One long side of a robot needs a removable skin, 300 a year. Lengths run from mid-length, heights from the floor, widths from the robot's centre plane. Corner covers begin 316.5 mm each way; their faces lie at 308 mm below a shoulder at height 206, and at 217 mm above it. The bumper ends at 51.5. Above, a rail reaches 198 mm out, and pads from 245 to 315 mm each way reach 214 mm, undersides at 263. The skin lifts 7 mm off its pins, then comes outward. The pins stand 280 mm each way and 293 mm out, and enter two feet that are welded inside the skirt. It holds three lamps, 146 x 16 mm at 178 mm pitch and height 232.5, and two locks (hole 22.5 mm, 20.1 across flats) at 277 mm, height 231. A 45° trough is welded in, its depth below the shoulder edge 3 mm at -276, 32 from -247 to 64, 66 from 98 to 224 and 3 at 287. A stop button there is pressed with 40 N.

One folded sheet can make skirt, shoulder, waist and a stiffening lip. It is 1.5 mm DC01 with three parallel bends, 631 mm long, which leaves 1 mm to each corner cover. Separate panels would add seams to weld and grind on the most visible side.

The top lip turns 14 mm inward at height 262. That clears the rail by 5 mm sideways. Under the pads it would strike when the cover is lifted 7 mm, so it is cut away there.

The trough's mouth is cut through both skirt and shoulder, and takes the outer bend with it except for 39.5 mm at one end and 28.5 mm at the other. At its deepest, 25 mm of shoulder and 88 mm of skirt remain; the welded trough ties them together again.

Lamp slots and flatted lock holes are laser cut in the flat. The cover is powder coated after welding.

CAD program (CadQuery, mm):

```python
"""Side cover."""

import cadquery as cq

SKIRT_X = 308
SKIRT_Z, SHOULDER_Z = 52, 206
WAIST_X = 217
SKIN, SEAM = 1.5, 1  # cover sheet, which is also its bend radius, and the gap between covers
SIDE_SEAM = 316
SIDE_TOP, SIDE_LIP = 262, 14
FACETS = [(-276, 3), (-247, 32), (64, 32), (98, 66), (224, 66), (287, 3)]  # y and depth of the 45 degree side pocket
LIGHT_H = 16
SIDE_LIGHT_L, SIDE_LIGHT_Z, SIDE_LIGHTS = 146, 232.5, (-178, 0, 178)
LOCK_HOLE, LOCK_FLATS = 22.5, 20.1  # the standard cut-out for quarter-turn locks
SIDE_LOCK_Y = 277
SIDE_LOCK_Z = 231
PAD_Y = (245, 315)
SIDES = (1, -1)


def lock_holes(points, depth):
    """The flatted cut-outs that keep the locks' barrels from turning."""
    waist = cq.Workplane("YZ", origin=(WAIST_X, 0, 0)).pushPoints(points)
    flats = waist.rect(LOCK_FLATS, LOCK_FLATS).extrude(-depth)
    return waist.circle(LOCK_HOLE / 2).extrude(-depth).intersect(flats)


half, edge = SIDE_SEAM - SEAM / 2, 2 * SKIN
outer = [(WAIST_X - SIDE_LIP, SIDE_TOP), (WAIST_X, SIDE_TOP), (WAIST_X, SHOULDER_Z), (SKIRT_X, SHOULDER_Z), (SKIRT_X, SKIRT_Z)]
inner = [
    (WAIST_X - SIDE_LIP, SIDE_TOP - SKIN),
    (WAIST_X - SKIN, SIDE_TOP - SKIN),
    (WAIST_X - SKIN, SHOULDER_Z - SKIN),
    (SKIRT_X - SKIN, SHOULDER_Z - SKIN),
    (SKIRT_X - SKIN, SKIRT_Z),
]
cover = cq.Workplane("XZ").polyline(outer + inner[::-1]).close().extrude(half, both=True)
bends = [(inner[1], outer[1]), (outer[2], inner[2]), (inner[3], outer[3])]  # inside and outside corner of each
for inside, outside in bends:
    for (x, z), r in ((inside, SKIN), (outside, 2 * SKIN)):
        cover = cover.edges(cq.selectors.NearestToPointSelector((x, 0, z))).fillet(r)

# the lip clears the deck's pads
pad_gaps = (
    cq.Workplane("XY")
    .box(SIDE_LIP, half - (PAD_Y[0] - 1), edge, centered=False)
    .translate((WAIST_X - SIDE_LIP, PAD_Y[0] - 1, SIDE_TOP - edge))
    .mirror("XZ", union=True)
)
cover = cover.cut(pad_gaps)

# the pocket's mouth in the skirt
skirt_mouth = (
    cq.Workplane("YZ", origin=(SKIRT_X, 0, 0))
    .polyline([(FACETS[0][0], SHOULDER_Z), *[(y, SHOULDER_Z - d) for y, d in FACETS], (FACETS[-1][0], SHOULDER_Z)])
    .close()
    .extrude(-edge)
)
# and in the shoulder
shoulder_mouth = (
    cq.Workplane("XY", origin=(0, 0, SHOULDER_Z))
    .polyline([(SKIRT_X - d, y) for y, d in FACETS])
    .close()
    .extrude(-edge)
)
cover = cover.cut(skirt_mouth).cut(shoulder_mouth)

lights = (
    cq.Workplane("YZ", origin=(WAIST_X, 0, 0))
    .pushPoints([(y, SIDE_LIGHT_Z) for y in SIDE_LIGHTS])
    .slot2D(SIDE_LIGHT_L, LIGHT_H)
    .extrude(-SKIN)
)
locks = lock_holes([(s * SIDE_LOCK_Y, SIDE_LOCK_Z) for s in SIDES], SKIN)

result = cover.cut(lights).cut(locks)
```
